Behind the dispenser on a bench-top filter press, the base frame needs a bar joining the main frame to the end of its left wing. It also stands on one of the station's five feet.

Dimensions run from its left end and its underside:

- The two bars that it joins are 251 mm apart. Each is 15 mm thick and has two M4 countersunk holes, at heights 19 and 43 mm.
- The frame is 50 mm high and its bars are 15 mm thick.
- The deck on top has M3 countersunk holes at 47 and 207 mm, midway across the bar.
- A rubber foot with an M4 screw goes below, at 17 mm.

If the station rocks, this foot may carry half the weight, 130 N. Expect splashes of water and 70% ethanol. Forty are needed each year.

The bar fills a 251 mm gap and passes a foot's load into the frame. I saw it from 15 x 50 mm flat bar in 6061-T6, so it matches the frame's height and thickness with no milling, then drill and tap it in a jig and anodise it.

Each end has two M4 threads, 11 mm deep, for screws that come through the neighbouring bars. With 24 mm between them the pair also stops the bar from turning, so I add no dowels.

The foot's M4 thread is close to the left end, under the wing's corner. Its core hole rises 13.1 mm, so it stays below the lower end thread, whose edge is at 17 mm. The wing's end bar has no foot of its own, so I count on the main frame alone to hold the bar. The foot's 130 N then bends it by 130 x 234 = 30,400 N mm. Over a section modulus of 15 x 50² / 6 = 6,250 mm³ that is about 5 MPa, and 6061-T6 yields at some 270 MPa. At the main frame the bar bears on its top edge, 31 mm above the lower screw, which is pulled with at most 30,400 / 31 = 980 N. An M4 screw holds three times that.

Two M3 threads in the top hold the deck.

The part in build123d (millimetres):

```python
"""Wing rim, about its middle: its left end is at x = -125.5 and its underside at z = -25."""

from build123d import *

UP = (0, 0, 1)
DOWN = (0, 0, -1)
RIGHT = (1, 0, 0)
LEFT = (-1, 0, 0)
FRONT = (0, -1, 0)
CUT, BOTH = Mode.SUBTRACT, (1, -1)
G18, UNF, UNC = 9.73, 6.35, 2.85  # G1/8 air ports, 1/4-28 flat-bottom liquid ports, 4-40 D-sub locks
PITCH = {2.5: 0.45, 3: 0.5, 4: 0.7, 5: 0.5, 6: 1, 8: 1.25, 10: 1, 14: 1, 16: 1.5, 20: 1, G18: 0.907, UNF: 0.907, UNC: 0.635}
CLEAR = {2.5: 2.9, 3: 3.4, 4: 4.5, 6: 6.6, 8: 9, 10: 10.2, 14: 14.2, 16: 16.3}
HALF = 126
BACK = 381
WING_X = -392
WING_Y = 197
FOOT_H = 16
RIM_H = 50
RIM_T = 15
RIM_TOP = FOOT_H + RIM_H
INNER, RIM_X = HALF - RIM_T, HALF - RIM_T / 2
RIM_FEET = [(95, 373.5), (-95, 373.5), (-360, 189.5)]
RIB_DOWELS, CORNER_DOWEL, CORNER_SCREWS = (24, 54), 47, (35, 59)  # heights of the frame's joints
PRESS_Y = 320
TRAVEL = 210
SLED_L = 38
CAP_L = 10
DRIVE_HALF = (TRAVEL + SLED_L) / 2 + CAP_L
BRACKET_T = 10
BRACKET_Y = DRIVE_HALF + BRACKET_T / 2
YOKE_Y = -25
LOWER_DRIVE_Y = PRESS_Y - TRAVEL / 2
UPPER_DRIVE_Y = LOWER_DRIVE_Y + YOKE_Y
RIB_Y = UPPER_DRIVE_Y + BRACKET_Y
TRAY_Y = 21
DRAIN = (-40, 329)
CLIP_REACH = 12


def at(point, way=UP, x=None):
    """A place whose z axis points along way."""
    return Plane(point, x_dir=x, z_dir=way).location


def on(points, z, way=UP):
    return [at((x, y, z), way) for x, y in points]


def block(x, y, z, mode=Mode.ADD):
    """A box between limits; a single number is a size about the origin."""
    spans = [s if isinstance(s, tuple) else (-s / 2, s / 2) for s in (x, y, z)]
    with Locations(tuple(sum(s) / 2 for s in spans)):
        Box(*(abs(b - a) for a, b in spans), mode=mode)


def rounds(steps, start=0, places=(Location(),), mode=Mode.ADD):
    """Cylinders end to end along z, each (diameter, length)."""
    for d, length in steps:
        with Locations(*[p * Pos(0, 0, start + length / 2) for p in places]):
            Cylinder(d / 2, length, mode=mode)
        start += length


def drill(places, d, depth):
    rounds([(d, depth)], -depth, places, CUT)


def core(m):
    return round((m - PITCH[m]) * 20) / 20


def tap(places, m, depth):
    """A blind thread over its deeper core hole."""
    drill(places, m, depth)
    drill(places, core(m), depth + 3 * PITCH[m])


def countersink(places, m, depth):
    drill(places, CLEAR[m], depth)
    with Locations(*places):
        Cone(m / 2, 1.12 * m, 0.62 * m, align=(Align.CENTER, Align.CENTER, Align.MAX), mode=CUT)


RIMS = {"front": ((WING_X, HALF), (0, RIM_T)), "right": ((INNER, HALF), (RIM_T, BACK)),
        "left": ((-HALF, -INNER), (RIM_T, BACK)), "rear": ((-INNER, INNER), (BACK - RIM_T, BACK)),
        "end": ((WING_X, WING_X + RIM_T), (RIM_T, WING_Y)), "wing": ((WING_X + RIM_T, -HALF), (WING_Y - RIM_T, WING_Y)),
        "rib": ((-INNER, INNER), (RIB_Y - BRACKET_T / 2, RIB_Y + BRACKET_T / 2))}
RIM_AT = {name: Pos(sum(x) / 2, sum(y) / 2, FOOT_H + RIM_H / 2) for name, (x, y) in RIMS.items()}
DECK_SCREWS = ([(112, 7.5), (-384.5, 50), (-384.5, 150)] + [(x, y) for x in (-170, -330) for y in (11, 189.5)]
               + [(s * RIM_X, y) for s in BOTH for y in (26, 234)] + [(s * 42, y) for s in BOTH for y in (RIB_Y, 373.5)])
RIB_JOINTS = [at((s * INNER, RIB_Y, z), (s, 0, 0)) for s in BOTH for z in RIB_DOWELS]
RIM_JOINTS = ([at((s * INNER, BACK - RIM_T / 2, CORNER_DOWEL), (s, 0, 0)) for s in BOTH]
              + [at((x, RIM_T, CORNER_DOWEL), FRONT) for x in (RIM_X, -RIM_X, WING_X + RIM_T / 2)])
RIM_HOLES = [at((x, y - RIM_T / 2, z), way) for x, y, way in ((HALF, BACK, RIGHT), (-HALF, BACK, LEFT), (-INNER, WING_Y, RIGHT), (WING_X, WING_Y, LEFT))
             for z in CORNER_SCREWS]
PIPE_CLIP = at((-RIM_X, TRAY_Y + DRAIN[1] - CLIP_REACH, FOOT_H), DOWN, FRONT)
name = "wing"
holes = ()
threads = ()

x, y = RIMS[name]

def within(places):
    return [h for h in places if x[0] < (spot := (h * Pos(0, 0, -1)).position).X < x[1] and y[0] < spot.Y < y[1]]

with BuildPart() as p, Locations(RIM_AT[name].inverse()):
    block(x, y, (FOOT_H, RIM_TOP))
    tap(within(on(DECK_SCREWS, RIM_TOP) + [PIPE_CLIP, *threads]), 3, 7.5)
    for place in within(on(RIM_FEET, FOOT_H, DOWN) + [h * Pos(0, 0, -RIM_T) for h in RIM_HOLES]):
        tap([place], 4, 11)
    for place in within(RIM_HOLES):
        countersink([place], 4, RIM_T)
    for place in within(RIB_JOINTS + RIM_JOINTS):
        drill([place], 5.98, 12)
    for place in within([h * Rot(180, 0, 0) for h in RIB_JOINTS + RIM_JOINTS]):
        drill([place], 6, 10)
    for hole in holes:
        drill(*hole)

result = p.part
```
